- One end wall of a boiling-water tank. It also carries that end of the tank above a base plate.
- Datum: base plate top z = 0, tank centreline y = 0, end of the tank's trough x = 0, outside is +x (mm).
- Trough: 229 wide outside, underside at z = 18, walls up to z = 121, where a flat rim is welded on. All of it is 316 stainless steel.
- The base plate has clearance holes for M4 screws from below at x = −9, y = ±70.
- Three M16 fittings pass through the wall. Overflow at y = 37.5 and feed at y = −37.5 have 7 mm bores; a low-water sensor is at y = 37.5.
- Working level is z = 98. The feed must enter above the overflow's sill. The sensor must act 18 above heater rods whose tops are at z = 40.
- Load: half of a filled tank, about 45 N. Water at 100 °C.
- 100 a year.

Wall and support can be one piece if the wall simply carries on down to the base plate. I fold it from 1.5 mm 316 sheet, the tank's own alloy, so it can be TIG-welded and passivated with the rest.

The wall is 234 mm wide, 2.5 mm more than the trough on each side, which leaves a ledge for the weld. It rises to z = 121 to meet the rim. At the bottom it turns inward in a foot that reaches to x = −18. M4 clinch nuts in the foot take the screws from below, in the free space under the trough.

The levels set the port heights. The overflow is centred at z = 106, so its sill is at 102.5: above working level and 18.5 below the wall's top. The feed at z = 108 enters 2 mm above that sill. The low-water sensor sits at z = 58. All three holes are 16.5 mm, for M16 threads.

The part in CadQuery (millimetres):

```python
"""Tank port end."""

import cadquery as cq


def grid(first, second):
    return [(a, b) for a in first for b in second]


def pair(half, middle=0):
    return (middle - half, middle + half)


CLEAR = {3: 3.4, 4: 4.5, 5: 5.5, 6: 6.6, 10: 10.5, 16: 16.5, 22: 22.3}
CLINCH_HOLE = {3: 4.2, 4: 5.4}
SHEET = 1.5
CASTOR_H = 82
CASTOR_PAD_T = 8
TUBE = 40
FRAME_Z = CASTOR_H + CASTOR_PAD_T
FLOOR_Z = FRAME_Z + TUBE
LEDGE = FLOOR_Z + SHEET
RACK_H = 87
DECK = LEDGE + RACK_H
BATH_H = DECK - FRAME_Z
BATH_LID = (258, 248, 6)
TANK_X = 126
TANK_Y = 113
TANK_TOP = BATH_H - BATH_LID[2]
TANK_WALL_H = TANK_TOP - SHEET
TANK_FEET = grid(pair(TANK_X - 9), pair(70))
OVERFLOW = (37.5, 106)
FEED = (-37.5, 108)
LOW_WATER = (OVERFLOW[0], 58)

ports = [OVERFLOW, FEED, LOW_WATER]

wall = (
    cq.Workplane("XZ")
    .moveTo(-18, 0)
    .lineTo(-SHEET, 0)
    .tangentArcPoint((SHEET, 2 * SHEET), relative=False)
    .lineTo(SHEET, TANK_WALL_H)
    .lineTo(0, TANK_WALL_H)
    .lineTo(0, 2 * SHEET)
    .tangentArcPoint((-SHEET, SHEET), relative=False)
    .lineTo(-18, SHEET)
    .close()
    .extrude(TANK_Y + 4, both=True)
)

foot_holes = (
    cq.Workplane("XY")
    .pushPoints([(x - TANK_X, y) for x, y in TANK_FEET if x > 0])
    .circle(CLINCH_HOLE[4] / 2)
    .extrude(SHEET)
)
port_holes = cq.Workplane("YZ").pushPoints(ports).circle(CLEAR[16] / 2).extrude(SHEET)

result = wall.cut(foot_holes).cut(port_holes)
```
